Design the coupling that joins a wrist gear's output to the next housing of a robot arm, at 2,000 a year. From the output face at z = 0, with +z toward that housing, the output is 53.96 mm across and has eight evenly spaced M3 threads and, midway between two of them, a 3 mm pin hole on a 40 mm circle; the housing's 76 mm socket runs from z = −2 to its floor at z = 9, where only the ring outside 71 mm is solid, and brings eight evenly spaced radial M3 screws at z = 4.9 and, midway between two of them and at the pin hole's angle, a 3.06 mm notch at z = 2. It passes 24 N m continuously and 54 N m at peak, holds a 15 mm tube bonded in its centre, and lets wires through the tube's 12 mm bore.

Both interfaces are round and must share one axis, so this is a turned part. I use 7075-T6 for its threads.

A 75.94 mm rim, 11 mm long, fills the socket and seats on the solid ring of its floor. Toward the gear, a 54 mm recess 2 mm deep centres on the output. Toward the housing, the middle is dished 3 mm, which leaves a 6 mm web for the gear screws.

At peak each gear screw must hold 54 N m / 0.020 m / 8 = 340 N. By friction at 0.15 that needs 2.3 kN of clamping. The radial screws see 54 / 0.038 / 8 = 180 N each, and the rim is tapped 7 mm deep for them.

The gear's pin is relieved, so it sets the angle without fighting the recess. A pressed radial pin does the same in the socket's notch. The tube's seat is 5 mm deep and stops on a 12 mm through hole.

The part in build123d (millimetres):

```python
"""Wrist hub. Here +z points toward the gear and the output's face lies at z = -59, so the brief's z is -59 minus this z."""

from collections import namedtuple
from math import cos, radians, sin
from types import SimpleNamespace
from build123d import *

LEAD = 0.5  # lead-in chamfers
SLIP = 0.03  # a side, off a spigot
BOND = 0.03  # a side, for adhesive
PIN_GRIP = 0.02  # a pressed dowel's hole is reamed so much under size
GAP = 1  # between two links
HUB_PIN_STEP = 1  # the gear pin's shank, pressed in the hub, is so much thinner than its head, which is caught between hub and gear
KEY_PIN = 8
PITCH = {2: 0.4, 2.5: 0.45, 3: 0.5, 4: 0.7, 5: 0.8, 6: 1, 8: 1.25}
CLEAR = {2: 2.4, 2.5: 2.9, 3: 3.4, 4: 4.5, 6: 6.6, 8: 9}
HEAT_GAP = 0.2
PILOT_DEPTH, HUB_WEB, SOCKET_LAND, GUARD_WALL = 2, 6, 2.5, 1.5
HUB_BACK_PLAY, HUB_BACK_EDGE = 0.8, 3  # only for a hub whose gear output stands proud, so not used here
BELL_TOP = 10
BEARING_WIDTH = 7
BEARING_LIP = 1.5
BEARING_BOSS = 2.5
STEADY_WIDTH = 4
ROTOR_OVER = 1
BRAKE_FLANGE = 7.5
BRAKE_HEIGHT = 15.5
BRAKE_SPIGOT = 1.5
STANDOFF = 20
BOARD_T = 1.6
READER_HEIGHT = 5
READ_GAP = 0.5
CODE_RING = 4
CODE_OVER = 0.4


def joint_size(**sizes):
    """A joint's own sizes, and the stations along its axis that follow from them."""
    j = SimpleNamespace(**sizes)
    j.shoulder = j.stub - j.collar
    j.span = j.stub + GAP + j.mouth
    j.hub_face = -j.mouth - GAP - j.collar
    j.socket = j.collar + GAP + PILOT_DEPTH  # a collar runs on under its ring into the next housing's mouth
    j.collar_screw_at = j.collar / 2 + 0.1
    j.key_pin_at = j.socket - j.dowel / 2 - 2.5
    j.output_z = -j.mouth - j.output_proud
    j.race_z = j.output_z + j.race_at
    j.cup_z = j.output_z + j.cup_at
    j.seat = j.output_z + j.output_height
    j.rear = j.seat + j.case_depth
    j.spline_top = j.rear - j.cover_t
    j.spline_low = j.spline_top - j.spline_width
    j.stack_low = j.rear + BELL_TOP + ROTOR_OVER
    j.stack_top = j.stack_low + j.stack
    j.lead_z = j.stack_top + j.winding / 2 + 0.5
    j.steady_z = j.stack_top - STEADY_WIDTH - 1
    j.bearing_z = j.stack_top + j.winding + 1.5
    j.boss_top = j.bearing_z + BEARING_WIDTH + j.wave_height + BEARING_LIP
    j.brake_z = j.boss_top - BEARING_BOSS
    j.brake_top = j.brake_z + BRAKE_HEIGHT
    j.reader_z = j.brake_top + READER_HEIGHT
    j.shaft_top = j.reader_z - READ_GAP - CODE_OVER
    j.guard_top = j.reader_z + BOARD_T + READ_GAP + CODE_RING - CODE_OVER
    j.guard_low = j.output_z - HUB_WEB + 1
    j.board_z = j.brake_z + BRAKE_FLANGE + STANDOFF
    j.carrier_r = j.case_r - HEAT_GAP
    j.boss_r = j.bearing_r + BEARING_BOSS
    j.tail_r = j.journal_r - 0.25
    j.code_r = j.journal_r - 1
    j.neck_r = j.guard_r - 0.25
    j.reader_r = j.brake_r - BRAKE_SPIGOT
    j.stacking_r = j.brake_r - 6
    j.plug_r = j.board_r - 5
    j.side_way = j.board_r - 4
    return j


WRIST = joint_size(
    barrel_r=44, mouth=59, stub=56, stub_r=42.5, blend=46.5, seam=28, cap_taper=4,
    collar=8, collar_r=41.2, socket_r=38, ring_r=42.7, collar_screws=8,
    screw=3, screws=8, dowel=3, ledge=6, room_r=38.4, dish_r=27, heat_ribs=(101, 135, 225, 259),
    flange_r=39.5, flange_t=7, flange_bolt_r=35.5, case_r=32, case_depth=28.5, gear_r=21.6,  # size 17 strain wave unit
    output_r=27, output_height=20, output_bolt_r=20, input_r=12, hollow_r=8, guard_r=7.5,
    ratio=100, output_proud=0, race_at=13, cup_at=19, spline_width=11, cover_t=5, tie_depth=11,
    stator_r=25, air_r=17.5, rotor_bore_r=13, stack=14, winding=4, rim=1.6, wire=1.4,  # 50 x 14 motor
    wave_bore_r=13.2, wave_t=0.4, wave_height=1.6, wave_force=50,  # 3 high when free
    tie_r=28.25, bell_r=16.5, journal_r=10, bearing_r=16, steady_r=10.5, brake_r=24.5, board_r=38)  # bearings 6804 and 6702
Drilling = namedtuple("Drilling", "at along d depth thread tapped pitch sink reamed", defaults=(0, 0, 0, 0, False))


def polar(r, angle, z=0):
    return Vector(r * cos(radians(angle)), r * sin(radians(angle)), z)


def spaced(count):
    return [(k + 0.5) * 360 / count for k in range(count)]


def tapped(at, along, thread, length, through=False, pitch=None):
    pitch = pitch or PITCH[thread]
    return Drilling(Vector(at), Vector(along), thread - pitch, length + (0 if through else 2.5 * pitch), thread, length, pitch)


def plain(at, along, d, depth, **more):
    return Drilling(Vector(at), Vector(along), d, depth, **more)


def half_section(points):
    with BuildSketch(Plane.XZ) as section:
        Polygon(*points, align=None)
    return section.sketch


def turned(points):
    """A body of revolution about z from its half section of (radius, height)."""
    with BuildPart() as body:
        revolve(half_section(points), Axis.Z)
    return body.part


def drill(holes):
    """Drills, taps and countersinks the piece that is being built."""
    cutters = []
    for h in holes:
        wall = [(h.d / 2, -0.2), (h.d / 2, h.depth)]
        if h.thread:
            wall = [(h.thread / 2, -0.2), (h.thread / 2, h.tapped)] + [(h.d / 2, h.tapped), (h.d / 2, h.depth)] * (h.depth > h.tapped)
        if h.sink:
            wall = [(h.sink / 2 + 0.2, -0.2), (h.d / 2, (h.sink - h.d) / 2), (h.d / 2, h.depth)]
        cutters.append(Plane(h.at, z_dir=h.along) * Rot(0, 0, 20) * turned([(0, -0.2), *wall, (0, h.depth)]))
    add(cutters, mode=Mode.SUBTRACT)


def key_hole(r, z, d, angle=0, plane=Plane.XY):
    """The hole for the pin in a spigot that enters a socket of radius r."""
    at = plane.from_local_coords(polar(r - SLIP, angle, z))
    return plain(at, plane.origin - plane.from_local_coords(polar(1, angle)), d - PIN_GRIP, KEY_PIN, reamed=True)


def spigot_holes(j, z, length, through=False):
    return [tapped(polar(j.socket_r - SLIP, a, z), -polar(1, a), j.screw, length, through) for a in spaced(j.collar_screws)]


def output_pilot(j):
    """From the rim inward: the recess that centres on the gear's output, and the seat of the guard tube."""
    rim, seat = j.output_z + PILOT_DEPTH, j.guard_r + BOND
    return [(j.output_r + LEAD, rim), (j.output_r, rim - LEAD), (j.output_r, j.output_z), (seat + LEAD, j.output_z), (seat, j.output_z - LEAD), (seat, j.guard_low), (j.guard_r - GUARD_WALL, j.guard_low)]


def hub_outline(j):
    r, rim, web, bore = j.socket_r - SLIP, -j.mouth + PILOT_DEPTH, j.output_z - HUB_WEB, j.guard_r - GUARD_WALL
    spigot, middle = [(r - LEAD, j.hub_face), (r, j.hub_face + LEAD), (r, rim - LEAD), (r - LEAD, rim)], [*output_pilot(j), (bore, web + LEAD), (bore + LEAD, web)]
    if not j.output_proud:
        return [(j.dish_r + 1, j.hub_face), *spigot, *middle, (j.dish_r - 1, web)]
    cup, floor, back = j.case_r + GAP, j.output_z + PILOT_DEPTH, j.socket_r - SOCKET_LAND - HUB_BACK_PLAY  # cupped round the gear's bearing, its back lies in the neighbour's stub
    return [*spigot, (cup + LEAD, rim), (cup, rim - LEAD), (cup, floor + LEAD), (cup - LEAD, floor), *middle, (back - HUB_BACK_EDGE, web), (back, web + HUB_BACK_EDGE), (back, j.hub_face)]


def hub_face_holes(j):
    holes = [plain(polar(j.output_bolt_r, a, j.output_z), (0, 0, -1), CLEAR[j.screw], HUB_WEB + 1) for a in spaced(j.screws)]
    return holes + [plain(polar(j.output_bolt_r, 0, j.output_z), (0, 0, -1), j.dowel - HUB_PIN_STEP - PIN_GRIP, HUB_WEB + 1, reamed=True)]


def hub_rim_holes(j):
    return spigot_holes(j, j.hub_face + j.collar_screw_at, j.screw + 4, j.output_proud > 0) + [key_hole(j.socket_r, j.hub_face + j.key_pin_at, j.dowel)]


j = WRIST

with BuildPart() as part:
    revolve(half_section(hub_outline(j)), Axis.Z)
    drill(hub_face_holes(j) + hub_rim_holes(j))

result = part.part
```
